- Body of a 200 W servo motor: carries stator, front bearing and shaft seal, and bolts to the machine. 20,000 a year.
- Datum: mounting face and shaft axis, lengths rearward.
- Machine: 60 mm square face, 50 h7 pilot 3 mm forward, four M5 cap screws on a 70 mm circle.
- Seal 14 x 27 x 4; bearing 32 x 9 from 6.5 mm, with a 0.9 mm wave washer before it.
- Stator core 56.1 ±0.04, from 18 to 43 mm. Its resin starts at 13.3 mm; two lugs, 3 mm apart and 22.5 mm below the axis, reach forward to 9.5 mm.
- Rear bracket: joint at 70 mm, spigot 56.55 x 3.5, four M3 screws 26.7 and 16.4 mm off the centre planes, in a pinwheel.
- Power socket on top, centred at 58 mm (x across, y forward): four M2 screws at 23.2 x 13.2; hood 12.1 x 5.3 at (0, 3.2) and brake blades at (1.5, -2.9) and (4.5, -2.9), reaching inward; M3.5 earth screw at (-5.8, -2.6) with a lug 5.6 wide.
- Loads: 323 N at the bearing, 1.92 N m from the stator. Frame up to 95 °C; IP67.

The stator takes 56 mm of a 60 mm square, so the wall is 2 mm at the flats and must carry heat well. Die-cast A380 gives that wall together with the flange, the corner reliefs for the M5 heads and a trough round the bearing hub.

The bearing seat and the 56 H6 stator bore both open to the rear, so one holding can turn them true to each other. A 0.7 mm shoulder at 18 mm stops the core. A cast rib across the trough, 3 mm wide at its top, stands between the stator's lugs and stops it from turning if the shrink fit weakens.

Two joined windows let the hood and the brake blades in. The earth thread goes right through, because it lies inside the socket's gasket; the four M2 threads lie outside it and are blind. A milled seat, 0.3 mm deep, gives the earth lug bare metal and holds it square. The M3 threads sit in the full corners beside the reliefs, with about 1.5 mm of metal to the spigot bore.

CAD program (FreeCAD, mm):

```python
"""Housing."""

import FreeCAD as App
import Part
from FreeCAD import Vector
from math import cos, radians, sin, sqrt, tan

FRAME = 60
FLANGE_T = 6.5
FLANGE_R, FLANGE_BLEND = 4.5, 0.8
EDGE = 0.4
BOLT_CIRCLE, BOLT_HOLE = 70, 5.5  # ISO 273 clearance for M5
PILOT_D, PILOT_H = 50, 3  # h7
POCKET_IN, POCKET_OUT, POCKET_DEPTH, POCKET_RIB = 19, 22.5, 2.5, 5
POCKET_DRAFT, POCKET_R = 4, 0.8
LEAD_IN = 0.5
HOUSING_L = 70
RELIEF, RELIEF_R, RIB_R = 19.5, 5.5, 1.5
BODY_SCREW = (26.7, 16.4)
SEAL_D = 27
SEAL_Z = 0.7
SEAL_MOUTH = 1
SEAL_W, SEAL_SHOULDER = 4, 23
WASHER_GAP = 0.9
FRONT_BEARING = (15, 32, 9)
FRONT_BEARING_Z = 6.5
SEAT_FIT = 0.01
WALL_Z, HUB_R = 3, 18
HUB_END = FRONT_BEARING_Z + FRONT_BEARING[2]
KEY_RIB = 3
KEY_GAP = 0.8
CORE_DRAFT, CAST_R, FLOOR_R = 2.5, 1.2, 0.5
STATOR_STOP = 54.6  # bore in front of the stator's shoulder
FRONT_SPIGOT = 56.6
SPIGOT_SEAT_L = 4
STACK_Z = 18
STATOR_D = 56
POTTING_L = 4.7
POTTING_START = STACK_Z - POTTING_L
POWER_Z = 58
POWER_SCREWS = (23.2, 13.2)
PHASE_PITCH = 3.7
PHASE_ROW = 3.2
BRAKE_X = 3
HOOD_WALL = 0.8
CELL_L = 3.5
HOOD = (3 * PHASE_PITCH + HOOD_WALL, CELL_L + 2 * HOOD_WALL)  # at its tip
WINDOW_PLAY, WINDOW_R = 0.4, 1.6
WINDOWS = [((0, PHASE_ROW), (HOOD[0] + 2 * WINDOW_PLAY, HOOD[1] + 2 * WINDOW_PLAY)), ((BRAKE_X, -0.6), (6.7, 8))]  # middle and size, for hood and brake blades
EARTH_AT = (-5.8, -2.6)
EARTH_THREAD = 3.5
EARTH_W = 5.6
EARTH_SINK, EARTH_SEAT_L, EARTH_PLAY = 0.3, 6, 0.2  # a milled seat gives the lug bare metal and keeps it from turning
RUN_OUT, SHORT_RUN_OUT = 3, 1.75  # pitches that a tap drill goes past its thread
METRIC = {1.6: (0.35, 3, 1.5, 1.8), 2: (0.4, 3.8, 1.5, 2.2), 2.5: (0.45, 4.5, 2, 2.9), 3: (0.5, 5.5, 2.5, 3.4), 3.5: (0.6, 6, 3.4, 3.7), 5: (0.8, 8.5, 4, 5.5)}
ORIGIN, X_AXIS, Z_AXIS = Vector(0, 0, 0), Vector(1, 0, 0), Vector(0, 0, 1)


def turned(point, angle):
    """A point of the XY plane, turned about the axis."""
    c, s = cos(radians(angle)), sin(radians(angle))
    return point[0] * c - point[1] * s, point[0] * s + point[1] * c


def around(radius, count, start=0):
    return [turned((radius, 0), start + 360 * k / count) for k in range(count)]


def corners(size):
    return [(sx * size[0] / 2, sy * size[1] / 2) for sx, sy in ((1, 1), (-1, 1), (-1, -1), (1, -1))]


def slope(depth, angle):
    return depth * tan(radians(angle))


def line(start, end):
    return Part.LineSegment(start, end).toShape()


def arc(centre, start, end):
    """The shorter arc about the centre."""
    a, b = start - centre, end - centre
    return Part.Arc(start, centre + (a + b).normalize() * a.Length, end).toShape()


def edges_at(shape, z):
    """The edges whose centre lies at that height."""
    return [e for e in shape.Edges if abs(e.CenterOfMass.z - z) < 1e-3]


def cornered(points):
    """A flat outline from (x, y, corner radius) points."""
    tips = [Vector(p[0], p[1], 0) for p in points]
    bends = []
    for k, tip in enumerate(tips):
        radius = points[k][2]
        back = (tips[k - 1] - tip).normalize()
        ahead = (tips[(k + 1) % len(tips)] - tip).normalize()
        half = back.getAngle(ahead) / 2
        if radius:
            reach = radius / tan(half)
            centre = tip + (back + ahead).normalize() * (radius / sin(half))
            bends.append((tip + back * reach, tip + ahead * reach, centre))
        else:
            bends.append((tip, tip, None))
    edges = []
    for k, (start, end, centre) in enumerate(bends):
        edges.append(line(bends[k - 1][1], start))
        if centre is not None:
            edges.append(arc(centre, start, end))
    return Part.Face(Part.Wire(edges))


def half_section(*points, rounded=(), radius=0):
    """An (r, z) outline to revolve about Z; the corners listed in rounded get the radius."""
    outline = cornered([(r, z, radius if k in rounded else 0) for k, (r, z) in enumerate(points)])
    return outline.rotated(ORIGIN, X_AXIS, 90)


def rounded_rectangle(size, radius, middle=(0, 0)):
    return cornered([(middle[0] + x, middle[1] + y, radius) for x, y in corners(size)])


def repeated(points, count):
    """The (x, y, corner radius) points of one sector, repeated round the axis."""
    return [(*turned(p, 360 * k / count), p[2]) for k in range(count) for p in points]


def top_plane(x, y, z):
    """A placement that looks up, out of the motor's top; its y runs toward the flange."""
    return App.Placement(Vector(x, y, z), App.Rotation(X_AXIS, -90))


def drilled_depth(d, depth, run_out=RUN_OUT):
    """How deep the tap drill goes for a thread of that depth."""
    return depth + run_out * METRIC[d][0]


def tapped(d, depth, run_out=RUN_OUT):
    """A blind tapped hole that runs down from the origin, with the tap drill's run-out and point."""
    core, deep = (d - METRIC[d][0]) / 2, drilled_depth(d, depth, run_out)
    section = half_section((0, 0), (0, -deep - slope(core, 20)), (core, -deep), (core, -depth), (d / 2, -depth), (d / 2, 0))
    return section.revolve(ORIGIN, Z_AXIS, 360)


BOLTS = around(BOLT_CIRCLE / 2, 4, 45)
BODY_SCREWS = [turned(BODY_SCREW, 90 * k) for k in range(4)]
THREAD_DEPTH = {"body": 8.5, "cover": 6.5, "clamp": 5.5, "carrier": 4.8, "spacer": 5, "socket": 2.7, "ear": 3.5, "plug": 3.5}


def body_outline():
    """The square with a relief behind each mounting hole."""
    half = FRAME / 2
    return cornered(repeated([(half, RELIEF, RIB_R), (RELIEF, RELIEF, RELIEF_R), (RELIEF, half, RIB_R)], 4))


def sector(inner, outer, rib, radius, z):
    """The outline of one pocket of a ring, between radial ribs along X and Y."""
    def swapped(p):
        return Vector(p.y, p.x, 0)

    side = rib / 2
    near = Vector(sqrt((inner + radius) ** 2 - (side + radius) ** 2), side + radius, 0)
    far = Vector(sqrt((outer - radius) ** 2 - (side + radius) ** 2), side + radius, 0)
    near_rib, far_rib = Vector(near.x, side, 0), Vector(far.x, side, 0)
    near_ring, far_ring = near * (inner / (inner + radius)), far * (outer / (outer - radius))
    outline = Part.Wire([
        line(near_rib, far_rib),
        arc(far, far_rib, far_ring),
        arc(ORIGIN, far_ring, swapped(far_ring)),
        arc(swapped(far), swapped(far_ring), swapped(far_rib)),
        line(swapped(far_rib), swapped(near_rib)),
        arc(swapped(near), swapped(near_rib), swapped(near_ring)),
        arc(ORIGIN, swapped(near_ring), near_ring),
        arc(near, near_ring, near_rib),
    ])
    return outline.translated(Vector(0, 0, z))


def pilot_pockets():
    """The four cast pockets of the pilot."""
    less, floor = slope(POCKET_DEPTH, POCKET_DRAFT), POCKET_DEPTH - PILOT_H
    mouth = sector(POCKET_IN, POCKET_OUT, POCKET_RIB, POCKET_R, -PILOT_H)
    end = sector(POCKET_IN + less, POCKET_OUT - less, POCKET_RIB + 2 * less, POCKET_R - less, floor)
    pocket = Part.makeLoft([mouth, end], True, True)
    pocket = pocket.makeFillet(FLOOR_R, edges_at(pocket, floor))
    return [pocket.rotated(ORIGIN, Z_AXIS, 45 + 90 * k) for k in range(4)]


def front_trough():
    """The cast trough round the front bearing's hub; a rib across its bottom keys the stator."""
    lean, wall, top = slope(HUB_END - WALL_Z, CORE_DRAFT), STATOR_STOP / 2 - 0.4, POTTING_START - KEY_GAP
    foot = KEY_RIB / 2 + slope(top, CORE_DRAFT)
    rib = cornered([(-foot, 0, 0), (foot, 0, 0), (KEY_RIB / 2, top, FLOOR_R), (-KEY_RIB / 2, top, FLOOR_R)])
    rib = rib.rotated(ORIGIN, X_AXIS, 90).extrude(Vector(0, -FRAME / 2, 0))
    section = half_section((HUB_R, HUB_END), (HUB_R + lean, WALL_Z), (wall - lean, WALL_Z), (wall, HUB_END), rounded=(1, 2), radius=CAST_R)
    trough = section.revolve(ORIGIN, Z_AXIS, 360).cut(rib)
    # where the rib meets the floor and the walls, without the lines along its rounded top
    foot_edges = [e for e in trough.Edges
                  if max(-e.BoundBox.XMin, e.BoundBox.XMax) < KEY_RIB
                  and (e.BoundBox.YLength < 2 or e.CenterOfMass.z < WALL_Z + 0.01)]
    return trough.makeFillet(FLOOR_R, foot_edges)


def housing_bores():
    """Seal seat, front bearing seat, stator seat and spigot seat."""
    seal, seat, seal_end, seat_z = SEAL_D / 2, (FRONT_BEARING[1] + SEAT_FIT) / 2, SEAL_Z + SEAL_W, FRONT_BEARING_Z - WASHER_GAP
    stator, spigot, step = STATOR_D / 2, FRONT_SPIGOT / 2, HOUSING_L - SPIGOT_SEAT_L
    return [(seal + SEAL_MOUTH, -PILOT_H), (seal, SEAL_MOUTH - PILOT_H), (seal, seal_end), (SEAL_SHOULDER / 2, seal_end), (SEAL_SHOULDER / 2, seat_z),
            (seat, seat_z), (seat, HUB_END - LEAD_IN), (seat + LEAD_IN, HUB_END), (STATOR_STOP / 2, HUB_END), (STATOR_STOP / 2, STACK_Z), (stator, STACK_Z),
            (stator, step - 2 * LEAD_IN), (spigot, step), (spigot, HOUSING_L - 0.6), (spigot + 0.3, HOUSING_L)]


def housing_body():
    """Flange and body, blended at the ends of the reliefs."""
    wide = FRAME + 10
    flange = Part.makeBox(wide, wide, FLANGE_T, Vector(-wide / 2, -wide / 2, 0))
    body = body_outline().extrude(Vector(0, 0, HOUSING_L - FLANGE_T)).translated(Vector(0, 0, FLANGE_T))
    blended = flange.fuse(body).removeSplitter()
    foot = [e for e in edges_at(blended, FLANGE_T) if max(abs(e.CenterOfMass.x), abs(e.CenterOfMass.y)) < FRAME / 2 + 1]
    blended = blended.makeFillet(FLANGE_BLEND, foot)
    square = rounded_rectangle((FRAME, FRAME), FLANGE_R).extrude(Vector(0, 0, HOUSING_L))
    return blended.common(square).removeSplitter()


housing = housing_body()
housing = housing.makeChamfer(EDGE, edges_at(housing, 0))
pilot = Part.makeCylinder(PILOT_D / 2, PILOT_H, Vector(0, 0, -PILOT_H))
pilot = pilot.makeChamfer(LEAD_IN, edges_at(pilot, -PILOT_H))
housing = housing.fuse(pilot).removeSplitter()
housing = housing.cut(pilot_pockets())
housing = housing.cut(half_section((0, -PILOT_H), *housing_bores(), (0, HOUSING_L)).revolve(ORIGIN, Z_AXIS, 360))
housing = housing.cut(front_trough())

bolt_r = BOLT_HOLE / 2
bolt_hole = half_section((0, 0), (bolt_r + EDGE, 0), (bolt_r, EDGE), (bolt_r, FLANGE_T), (0, FLANGE_T)).revolve(ORIGIN, Z_AXIS, 360)
housing = housing.cut([bolt_hole.translated(Vector(x, y, 0)) for x, y in BOLTS])
body_thread = tapped(3, THREAD_DEPTH["body"])
housing = housing.cut([body_thread.translated(Vector(x, y, HOUSING_L)) for x, y in BODY_SCREWS])

top = top_plane(0, FRAME / 2, POWER_Z).toMatrix()
openings = [rounded_rectangle(size, WINDOW_R, middle).extrude(Vector(0, 0, -8)) for middle, size in WINDOWS]
openings.append(Part.makeCylinder(EARTH_THREAD / 2, 8, Vector(*EARTH_AT, -8)))  # tapped through inside the gasket
housing = housing.cut([opening.transformed(top) for opening in openings])

left, level = EARTH_AT
right, seat_r = left + EARTH_SEAT_L, (EARTH_W + EARTH_PLAY) / 2
earth_seat = Part.Face(Part.Wire([
    line(Vector(left, level - seat_r, 0), Vector(right, level - seat_r, 0)),
    Part.Arc(Vector(right, level - seat_r, 0), Vector(right + seat_r, level, 0), Vector(right, level + seat_r, 0)).toShape(),
    line(Vector(right, level + seat_r, 0), Vector(left, level + seat_r, 0)),
    Part.Arc(Vector(left, level + seat_r, 0), Vector(left - seat_r, level, 0), Vector(left, level - seat_r, 0)).toShape(),
])).extrude(Vector(0, 0, -EARTH_SINK))
housing = housing.cut(earth_seat.transformed(top))

socket_thread = tapped(2, THREAD_DEPTH["socket"], SHORT_RUN_OUT)  # blind, since they lie outside the gasket
housing = housing.cut([socket_thread.translated(Vector(x, y, 0)).transformed(top) for x, y in corners(POWER_SCREWS)])

result = housing.removeSplitter()
Part.show(result)
```
